- Keeps rain out where a robot's docking contacts are mounted on its rear door. One per robot, 200 a year.
- Datum: centre of the contact block; x across, z up.
- On one side lies the block, 172 x 52 mm with 6 mm corners. On the other is the flat, painted door, with a window of 128 x 26 mm, also with 6 mm corners, for the terminals.
- Four M4 screws at x = ±76, z = ±16 draw the two together. Round each stands a metal ring, 10 mm in diameter and 2 mm high, which fixes the gap at 2 mm.
- The rings must not fall out while the block is offered up.
- Outdoors, IP55, sun and frost. The block comes off only for repairs.

With the gap fixed at 2 mm by the rings, the seal only has to be soft and thicker than that. Closed-cell EPDM foam of 3 mm is squeezed by a third, takes up the unevenness of the paint and doesn't soak up water. It is cut by laser from self-adhesive sheet, so it needs no tool and stays on the door during assembly.

The outline is 171.4 x 51.4 mm, 0.3 mm inside the block all round, to leave room for the foam to bulge. The opening matches the door's window. That leaves a band 12.7 mm wide above and below, and 21.7 mm at the ends.

The screw holes are 9.6 mm, 0.4 mm under the rings, so the foam grips them until the screws are in. Outside each hole 4.9 mm of foam remains.

The model, in build123d:

```python
"""Charge gasket, drawn lying flat: the brief's z runs along y here, and the thickness along z."""

from build123d import *

Z = Vector(0, 0, 1)
ON = (Align.CENTER, Align.CENTER, Align.MIN)
CUT = Mode.SUBTRACT
GASKET_T = 3
GASKET_STOP_D = 10
BULGE, STOP_GRIP = 0.3, 0.4  # gaskets are cut this far inside the faces that they lie between, and their holes this much under the rings
CHARGE_PLATE, CHARGE_WINDOW = (172, 52, 6), (128, 26, 6)
CHARGE_SCREWS = [(x, z) for x in (-76, 76) for z in (-16, 16)]


def at_z(points, z):
    return [(x, y, z) for x, y in points]


def outline(points, radius=0):
    """A polygon whose corners are rounded by their third number, or by radius."""
    with BuildSketch() as sketch:
        Polygon(*[p[:2] for p in points], align=None)
        for p in points:
            if r := (p[2] if len(p) > 2 else radius):
                fillet(sketch.vertices().sort_by_distance((p[0], p[1], 0))[0], r)
    return sketch.sketch


def holes(points, way, d, depth):
    """Holes that start at these points and go this way."""
    with Locations(*[Plane(p, z_dir=way) for p in points]):
        Cylinder(d / 2, depth, align=ON, mode=CUT)


def rounded(w, h, r, centre=(0, 0)):
    return outline([(centre[0] + x * w / 2, centre[1] + y * h / 2) for x, y in ((1, 1), (-1, 1), (-1, -1), (1, -1))], r)


with BuildPart() as gasket:
    extrude(rounded(CHARGE_PLATE[0] - 2 * BULGE, CHARGE_PLATE[1] - 2 * BULGE, CHARGE_PLATE[2]), GASKET_T)
    extrude(rounded(*CHARGE_WINDOW), GASKET_T, mode=CUT)
    holes(at_z(CHARGE_SCREWS, 0), Z, GASKET_STOP_D - STOP_GRIP, GASKET_T)

result = gasket.part
```
